- 150 a year, for the swing joint of a palletizing robot. It stands still, leads the harness up through the joint, and keeps the gears' grease away from it.
- Datum: the fixed lower face of a hollow reducer, z upward. Reducer bore 106 mm, up to z = 101; six M6 threads on R66 in that face.
- A gear turns round the tube on two bearings, 100 mm bore and 13 mm wide, starting at z = 115 and 143. A 15 mm spacer lies between them, and a 3 mm circlip (DIN 471, 100 mm) must hold the upper one.
- The gear's teeth push sideways with up to 2.7 kN, level with the upper bearing.
- A 100 mm lip seal in the turning housing runs at z = 171 to 183, and is lowered over the tube's end.
- The twelve leads fill an 80 mm circle.

Everything here is round and on one axis, so the tube is turned from C45 and its 100 mm diameter is ground, because two bearings and a seal lip share it.

The 86 mm bore leaves 3 mm round the leads and a 7 mm wall under the bearings. Below them the outside is 105.97 mm, which centres the tube in the reducer, and the step at z = 115 is the lower bearing's shoulder. A 150 mm flange, 10 mm thick, takes the six screws from below.

Grease could creep down between tube and reducer, so an O-ring groove is cut at z = 12. The circlip's groove starts at z = 156, right above the upper bearing, and still leaves 5.25 mm of wall.

The top ends at z = 188 in a 20° taper down to 95 mm. It opens the seal's lip as the housing comes down; a square edge could cut it.

The part in FreeCAD (millimetres):

```python
"""Cable tube."""

import math

import FreeCAD as App
import Part
from FreeCAD import Vector

LEAD_IN, FIT = 0.8, 0.03  # chamfer at the mouth of a fit, and what a spigot is smaller than its bore
CLEARANCE = {6: 6.6}
SWING_REDUCER_BORE = 106
GROOVE = 1.35
SWING_SEAT = 300
TUBE_BORE, TUBE_FLANGE, TUBE_FLANGE_T, TUBE_TOP, TUBE_BOLTS = 86, 150, 10, 488, (66, 6, 6)  # bolts: radius, count, thread
TUBE_LEAD_IN = (95, 20)  # the taper that opens the seal's lip, DIN 3760: its small end and its angle
TUBE_RING = (101, 3)
TUBE_RING_Z = 312
GEAR_BEARING = (100, 125, 13)
GEAR_BEARING_Z = 415
GEAR_SPACER = (108, 15)
CIRCLIP_GROOVE = (96.5, 3.15)


def polar(r, angle):
    return r * math.cos(math.radians(angle)), r * math.sin(math.radians(angle))


def slope(run, angle):
    return run * math.tan(math.radians(angle))


def ring_of(z, bolts):
    """A bolt circle (radius, count, ...) on a face; it straddles the x axis."""
    radius, count = bolts[:2]
    return [Vector(*polar(radius, 180 / count + 360 * k / count), z) for k in range(count)]


def turned(*profile):
    """A body of revolution about Z from (radius, z) corners."""
    points = [Vector(r, 0, z) for r, z in profile]
    face = Part.Face(Part.makePolygon(points + points[:1]))
    return face.revolve(Vector(0, 0, 0), Vector(0, 0, 1), 360)


def eased(*profile, edge=LEAD_IN):
    """An anticlockwise profile with its square outer corners chamfered."""
    corners = []
    for before, corner, after in zip(profile[-1:] + profile[:-1], profile, profile[1:] + profile[:1]):
        come = Vector(*corner, 0) - Vector(*before, 0)
        go = Vector(*after, 0) - Vector(*corner, 0)
        shortest = min(come.Length, go.Length)
        come.normalize()
        go.normalize()
        if come.cross(go).z > 0.99 and shortest > 2.4 * edge:
            corners += [(corner[0] - come.x * edge, corner[1] - come.y * edge),
                        (corner[0] + go.x * edge, corner[1] + go.y * edge)]
        else:
            corners.append(corner)
    return corners


def groove(o_ring, z):
    """Floor diameter and both edges of the groove for an O-ring (bore, cord) that sits round a spigot."""
    return o_ring[0], z - GROOVE * o_ring[1] / 2, z + GROOVE * o_ring[1] / 2


def collar_groove(floor, z0, z1):
    return ring(floor, floor + 20, z0, z1)


def ring(bore, d, z0, z1):
    return turned((bore / 2, z0), (d / 2, z0), (d / 2, z1), (bore / 2, z1))


GEAR_BEARINGS = (GEAR_BEARING_Z, GEAR_BEARING_Z + GEAR_BEARING[2] + GEAR_SPACER[1])
CIRCLIP_Z = GEAR_BEARINGS[1] + GEAR_BEARING[2]
TUBE_SHOULDER, TUBE_LENGTH = GEAR_BEARING_Z - SWING_SEAT, TUBE_TOP - SWING_SEAT
TUBE_TAPER = round(slope((GEAR_BEARING[0] - TUBE_LEAD_IN[0]) / 2, 90 - TUBE_LEAD_IN[1]), 1)
TUBE_PROFILE = eased((TUBE_BORE / 2, -TUBE_FLANGE_T), (TUBE_FLANGE / 2, -TUBE_FLANGE_T), (TUBE_FLANGE / 2, 0), ((SWING_REDUCER_BORE - FIT) / 2, 0), ((SWING_REDUCER_BORE - FIT) / 2, TUBE_SHOULDER),
                     (GEAR_BEARING[0] / 2, TUBE_SHOULDER), (GEAR_BEARING[0] / 2, TUBE_LENGTH - TUBE_TAPER), (TUBE_LEAD_IN[0] / 2, TUBE_LENGTH), (TUBE_BORE / 2, TUBE_LENGTH))
TUBE_GROOVES = [groove(TUBE_RING, TUBE_RING_Z - SWING_SEAT), (CIRCLIP_GROOVE[0], CIRCLIP_Z - SWING_SEAT, CIRCLIP_Z - SWING_SEAT + CIRCLIP_GROOVE[1])]
TUBE_HOLES = [Part.makeCylinder(CLEARANCE[TUBE_BOLTS[2]] / 2, TUBE_FLANGE_T + 2, place)
              for place in ring_of(-TUBE_FLANGE_T - 1, TUBE_BOLTS)]

tube = turned(*TUBE_PROFILE)
tube = tube.cut([collar_groove(*sizes) for sizes in TUBE_GROOVES])

result = tube.cut(TUBE_HOLES)
Part.show(result)
```
